Needed: the rear arm for one side of a cord-walking toy, 100,000 a year, with a smooth outer side. Heights are from the crank pin's axis, levels outward from the arm's inner face.

- Height 0: a snap pin, 3.8 mm shank, whose barbs leave 4.2 mm between collar and catch. The arm turns on it.
- Height 21 mm: a hook enters from inside on a fluted peg, 4.09 mm across and 4.2 mm long, with a key 1.06 mm wide that reaches 3.4 mm below the peg's axis.
- Height −24.5 mm: a rocker's pin, fluted end 4.09 × 3.4 mm, is pressed in from outside, with its collar at level 4.
- Spare 4 mm holes beside and below the hook's, on a 7 mm grid toward the head, and one spare socket on the inner side of the lower arm.
- The cord lies 20.6 mm inboard and 21.5 mm above the hook's hole. One arm may carry the whole toy, 1.13 N.
- If the hook is held, the crank pin pushes sideways with 14 N.

Two loads count. Hanging by one hook bends the arm sideways with only about 1.13 × 22.6 = 26 N mm, because the cord lies inboard. A held hook bends it with 14 × 24.5 × 42.5/67 = 218 N mm at the crank pin, or about 12 MPa if the 6.2 mm boss there worked alone. Moulded ABS is enough for both.

The outside has to be smooth, so the hollow faces inward, behind a 1.9 mm skin with a 1.1 mm rim. Bosses 6.2 mm across carry the holes through the full 4 mm. The arm swells toward the tail around the crank pin, where the moment is highest.

The top widens toward the head to take four holes in a 7 mm square. One holds the hook and three are spare. The hook's keyway is cut right through the arm, so a 1.1 mm slot shows outside, below the hook's hole.

The spare socket, 17.5 mm below the crank pin, is blind so that the outer skin stays whole. The crank hole keeps a sharp outer edge for the pin's barbs.

The part in build123d (millimetres):

```python
"""Far rear arm."""

from functools import cache
from math import acos, atan2, cos, degrees, hypot, radians, sin, tan
from build123d import *

def polar(length, angle, start=(0, 0)):
    return start[0] + length * cos(radians(angle)), start[1] + length * sin(radians(angle))


def bearing(a, b):
    return degrees(atan2(b[1] - a[1], b[0] - a[0]))


def apart(a, b):
    return hypot(b[0] - a[0], b[1] - a[1])


PITCH = 7
HOLE = 4
BAR = 4
BAR_R = 3.3
BOSS = 6.2
RIB = 1.1
DRAFT, FINE_DRAFT = 1, 0.6
SLOPE = tan(radians(FINE_DRAFT))
STRAIGHT = 2.9  # the longest seat without draft
LEAD = 0.3
EDGE = 0.35
ORIGIN = (0, 0)
ARM_UP = 21
ARM_DOWN = 24.5
ARM_FLOOR = 1.9
FRONT_ARM_HOLES = [(0, ARM_UP), (0, ARM_UP - PITCH), (0, 0), (0, -ARM_DOWN)]
REAR_ARM = [(0, -ARM_DOWN, BAR_R), (BAR_R, -18.5), (6.1, -10), (6.4, 2), (6, 16), (0, ARM_UP, BAR_R), (-PITCH, ARM_UP, BAR_R),
    (-PITCH, ARM_UP - PITCH, BAR_R), (-BAR_R, 5.8)]
REAR_ARM_HOLES = FRONT_ARM_HOLES + [(-PITCH, ARM_UP), (-PITCH, ARM_UP - PITCH)]
REAR_ARM_SOCKET = (0, PITCH - ARM_DOWN)
KEY = 1.1
KEY_REACH = 3.6


def belt(nodes):
    """The outline round corners (x, y) and circles (x, y, radius), counter-clockwise."""
    nodes = [(n[:2], n[2] if len(n) > 2 else 0) for n in nodes]
    runs = []
    for (a, ra), (b, rb) in zip(nodes, nodes[1:] + nodes[:1]):
        out = bearing(a, b) - degrees(acos((ra - rb) / apart(a, b)))
        runs.append((polar(ra, out, a), polar(rb, out, b), out, b, rb))
    edges = []
    for (start, end, out, centre, r), (onward, _, next_out, _, _) in zip(runs, runs[1:] + runs[:1]):
        edges.append(Edge.make_line(start, end))
        if r:
            edges.append(Edge.make_three_point_arc(end, polar(r, out + (next_out - out) % 360 / 2, centre), onward))
    face = Face(Wire(edges))
    return face if face.normal_at().Z > 0 else -face


def disc(at, d):
    return Face(Wire.make_circle(d / 2)).translate((*at, 0))


def oblong(at, wide, high, turn=0):
    return Face.make_rect(wide, high).rotate(Axis.Z, turn).translate((*at, 0))


def inset(face, by):
    inner = Face(face.outer_wire().offset_2d(-by, kind=Kind.INTERSECTION))
    return inner if inner.normal_at().Z > 0 else -inner


def drawn(face, start, end, edge=0, draft=DRAFT):
    """A face extruded from one level to another; it narrows by its draft, and its far edge may be rounded."""
    high = abs(end - start)
    solid = Solid.extrude_taper(face, (0, 0, high), draft) if draft else Solid.extrude(face, (0, 0, high))
    if edge:
        solid = solid.fillet(edge, solid.faces().sort_by(Axis.Z)[-1].outer_wire().edges())
    return (solid if end > start else solid.mirror(Plane.XY)).translate((0, 0, start))


def pad(face, start, end, edge=0, draft=DRAFT, on=Plane.XY):
    add(on * drawn(face, start, end, edge, draft))


def pocket(face, mouth, floor, draft=DRAFT, on=Plane.XY):
    add(on * drawn(face, mouth, floor, 0, draft), mode=Mode.SUBTRACT)


def turned(profile, at=ORIGIN):
    """(radius, level) points revolved about the upright through a place."""
    return Solid.revolve(Face(Wire.make_polygon([(r, 0, z) for r, z in profile])), 360, Axis.Z).translate((*at, 0))


def hole(at, mouth, end, d=HOLE, through=True, draft=True):
    """A hole with a lead-in at each open end; a deep blind one has draft."""
    way, r, deep = (1 if end > mouth else -1), d / 2, abs(end - mouth)
    far = [(r, end - way * LEAD), (r + LEAD / 2, end)] if through else [(r - deep * SLOPE * (draft and deep > STRAIGHT + LEAD), end)]
    add(turned([(0, mouth), (r + LEAD / 2, mouth), (r, mouth + way * LEAD), *far, (0, end)], at), mode=Mode.SUBTRACT)


def snap_hole(at, mouth, end):
    """A hole with a sharp far edge, for barbs to catch on."""
    hole(at, mouth, end, through=False, draft=False)


def other_hand(piece):
    with BuildPart() as twin:
        add(piece)
        mirror(about=Plane.YZ, mode=Mode.REPLACE)
    return twin.part


def hook_seat(keyway):
    """The top hole's keyway."""
    pocket(oblong((0, ARM_UP - KEY_REACH / 2), KEY, KEY_REACH), 0, keyway, 0)


def arm_hole(at, top):
    (snap_hole if at == ORIGIN else hole)(at, 0, top)


@cache
def make_near_rear_arm():
    ceiling = BAR - ARM_FLOOR
    with BuildPart() as arm:
        pad(belt(REAR_ARM), 0, BAR, EDGE)
        pocket(inset(belt(REAR_ARM), RIB), 0, ceiling)
        for at in REAR_ARM_HOLES:
            pad(disc(at, BOSS), ceiling, 0)
            arm_hole(at, BAR)
        pad(disc(REAR_ARM_SOCKET, BOSS), ceiling, 0)
        hole(REAR_ARM_SOCKET, 0, ceiling, through=False)
        pad(oblong((0, ARM_UP - PITCH / 2), 3.2, 1.8), ceiling, 0, draft=0)
        hook_seat(BAR)
    return arm.part


@cache
def make_far_rear_arm():
    return other_hand(make_near_rear_arm())


result = make_far_rear_arm()
```
